- Two upright bars, 640 mm apart, keep a mower's cutting deck in place as it rises and falls on four hangers, which carry it and hold it level. 400 bars a year.
- Datum: top face of the deck at the bar's foot.
- The foot stands in a socket, bore 24.5 mm, 50 mm high. An M12 × 25 bolt comes up through the 4 mm deck.
- Two dry, plastic-lined bushes of 25 mm bore are fixed to the frame. They span 83 mm from outer end to outer end.
- The lower end of that span is between 88 and 267.5 mm above the datum as the deck moves.
- Deck and frame are separate weldments, so the bars will not stand perfectly parallel to the bushes.
- Side load: 870 N on one bar at the lower bush's middle, with the mower across a 40° bank.
- Exposed to rain, dust and grass juice.

At the lowest cut the bar is a cantilever. Its free length from the socket's top to the lower bush's middle is 226 mm. With 870 N that makes 197 N m, and a 24.4 mm bar has 1,426 mm³, so it sees 138 MPa. C45 carries that.

The diameter is 0.6 mm under the bushes' bore. Two bars on a welded deck would bind in close fits, so each is left free to lean.

At the lowest cut the upper bush ends 350.5 mm above the deck. A length of 398 mm keeps 47 mm standing above it, so the bar never leaves its bush.

The bar is faced, chamfered 1 mm at both ends, tapped M12 to 24 mm deep at the foot, and ground. A 20 µm layer of hard chrome follows, because rust or scratches would soon wear the dry linings.

The part in CadQuery (millimetres):

```python
"""Guide bar."""

import math
import cadquery as cq

PITCH = {3: 0.5, 4: 0.7, 5: 0.8, 6: 1, 8: 1.25, 10: 1.5, 12: 1.75, 16: 2}
GUIDE_D = 25
GUIDE_L = 398
GUIDE_PLAY = 0.6  # a bar leans on one bush only

END_THREAD, END_DRILL = 24, 30  # depth of a shaft's tapped end, and of its core hole


def tapped_end(d):
    """The room of a blind tapped hole that goes down from z = 0."""
    core = (d - PITCH[d]) / 2
    return (
        cq.Workplane("XZ")
        .polyline([
            (0, 0),
            (0, -END_DRILL - core * math.tan(math.radians(31))),
            (core, -END_DRILL),
            (core, -END_THREAD),
            (d / 2, -END_THREAD),
            (d / 2, 0),
        ])
        .close()
        .revolve(360, (0, 0), (0, 1))
    )


bar = (
    cq.Workplane("XY")
    .circle((GUIDE_D - GUIDE_PLAY) / 2)
    .extrude(GUIDE_L)
    .edges("%CIRCLE")
    .chamfer(1)
    .cut(tapped_end(12).rotate((0, 0, 0), (1, 0, 0), 180))
)

result = bar
```
